At the front and at the rear of a parts feeder's welded table, a cross rail links the left leg to the right one and supports the 20 mm steel top from below. The legs are 76 mm square tubes with 406 mm between them; at the front, a flat bar for the control cabinet crosses the legs' front faces from 10 to 62 mm below the top's underside, so nothing may stand out past those faces, while the rear rail lies under the foot of the hopper's stand. Each must bear half the loaded machine's weight, 1.8 kN, at mid-span, in a plant where the table is wiped with water every day; the yearly need is 120.

One piece serves front and rear, since both gaps are 406 mm. It is sawn from 304 stainless rectangular tube, 76 mm high, 51 mm wide and 5 mm in the wall, which needs no coating against the daily wiping.

Standing on its narrow side, the tube takes 1,800 N x 406 mm / 4 = 183 N m. Its section modulus at the middle, less the vent hole, is about 20,300 mm³, so the stress is 9 N/mm². The width of 51 mm fits within the leg's 76, and the rail can lie flush with the legs' outer faces without pushing the cabinet's bar away.

Welding to the legs closes both ends. A 5 mm hole lets the heated air out, which would otherwise blow through the last of the weld. It is in the underside, where wiping water doesn't run in, and at mid-length, so the rail fits either way round.

CAD program (build123d, mm):

```python
"""End rail."""

from build123d import *

LEG, TUBE_WALL, TUBE_R, RAIL_W = 76, 5, 8, 51  # wall and rail width
LEG_X = 241
END_RAIL_L = 2 * LEG_X - LEG
VENT_D = 5  # weld vents
Z = Vector(0, 0, 1)
CUT = Mode.SUBTRACT
ON_END = (Align.CENTER, Align.CENTER, Align.MIN)


def facing(at, way):
    """The place at a point whose z axis looks along way."""
    return Plane(at, z_dir=way).location


def drill(places, way, d, depth):
    with Locations(*[facing(at, way) for at in places]):
        Cylinder(d / 2, depth, align=ON_END, mode=CUT)


def tube_section(width, height):
    with BuildSketch() as face:
        RectangleRounded(width, height, TUBE_R)
        RectangleRounded(width - 2 * TUBE_WALL, height - 2 * TUBE_WALL, TUBE_R - TUBE_WALL, mode=CUT)
    return face.sketch


with BuildPart() as part:
    extrude(Plane.YZ * tube_section(RAIL_W, LEG), END_RAIL_L / 2, both=True)
    drill([(0, 0, -LEG / 2)], Z, VENT_D, TUBE_WALL)

result = part.part
```
